Two hooks hold down the lid of a laboratory centrifuge. Each swings in a vertical plane and enters a closed eye that hangs from the lid. Heights are from the hook's pivot axis.
- Pivot: a journal 9.9 mm across, with 6.75 mm between its shoulder and its clip.
- Eye: 6 mm wire, 14 mm inside, its plane square to the hook's. Its centre is 40 mm above the pivot when the lid is shut.
- The eye may arrive 2 mm high, and must then be drawn down, or 2 mm low.
- Drive: a link on an M6 shoulder screw, 30 mm below the pivot, moves 9 mm to each side of centre. Moving left locks.
- Unlocked, the hook stands clear of the eye's path.
- Load: 720 N upward from the eye, which must not turn the hook.
- 1,200 pieces a year.

The lid's pull must not turn the hook, so the land under the nose is an arc about the pivot. The 720 N then points through the pivot and has no lever.

The hook is laser-cut from 6.35 mm S355 plate, which leaves 0.4 mm of play on the journal. A flat plate rests in a round eye on its two edges, at 40 - √(7² - 3.175²) = 33.76 mm above the pivot. The land's radius is therefore 33.8 mm. When locked, it reaches from 15 degrees before the eye to 7 degrees past it.

Ahead of the land a ramp opens to 37.3 mm, so it catches an eye up to 3.5 mm high and draws it down. The nose is 8.7 mm deep, and with the eye 2 mm low its back still clears by 1.7 mm. Unlocked, the tip stands 4.7 mm beside the wire.

The nose's root is the weakest section: 720 x 9.9 / (6.35 x 8.7² / 6) = 89 MPa, with a higher peak in the sharp inner corner. S355 has room for that.

The model, in build123d:

```python
"""Lock hook. Drawn at the middle of its swing. The land under its nose is an arc about the pivot, so the lid's pull can't turn it."""

from math import asin, cos, degrees, radians, sin
from build123d import *

Z = Vector(0, 0, 1)
CUT = Mode.SUBTRACT
HEAVY = 6.35
HOOK_R = 33.8
HOOK_ARM = 30
THROW = 9
HOOK_SWING = degrees(asin(THROW / HOOK_ARM))


def at(point, way=Z):
    return Plane(point, z_dir=way).location


def boss(points, way, d, length, mode=Mode.ADD):
    with Locations(*[at(p, way) for p in points]):
        Cylinder(d / 2, length, align=(Align.CENTER, Align.CENTER, Align.MIN), mode=mode)


def drill(points, way, d, depth):
    boss(points, way, d, depth, CUT)


def polar(r, angle):
    """A point at angle from straight up, toward +x."""
    return r * sin(radians(angle)), r * cos(radians(angle))


throat, land, tip = -HOOK_SWING - 15, -HOOK_SWING + 7, -HOOK_SWING + 23
with BuildPart() as hook:
    with BuildSketch():
        with BuildLine():
            ThreePointArc(polar(HOOK_R, land), polar(HOOK_R, (land + throat) / 2), polar(HOOK_R, throat))
            Polyline(polar(HOOK_R, throat), polar(18, throat), polar(12, 30))
            ThreePointArc(polar(12, 30), polar(12, 65), polar(12, 100))
            Line(polar(12, 100), (8, -HOOK_ARM))
            ThreePointArc((8, -HOOK_ARM), (0, -HOOK_ARM - 8), (-8, -HOOK_ARM))
            Polyline((-8, -HOOK_ARM), polar(14, -100), polar(42.5, throat - 20))
            ThreePointArc(polar(42.5, throat - 20), polar(42.5, throat), polar(42.5, land))
            Polyline(polar(42.5, land), polar(40, tip), polar(HOOK_R + 3.5, tip), polar(HOOK_R, land))
        make_face()
    extrude(amount=HEAVY)
    drill([(0, 0, 0)], Z, 10, HEAVY)
    drill([(0, -HOOK_ARM, 0)], Z, 6, HEAVY)

result = hook.part
```
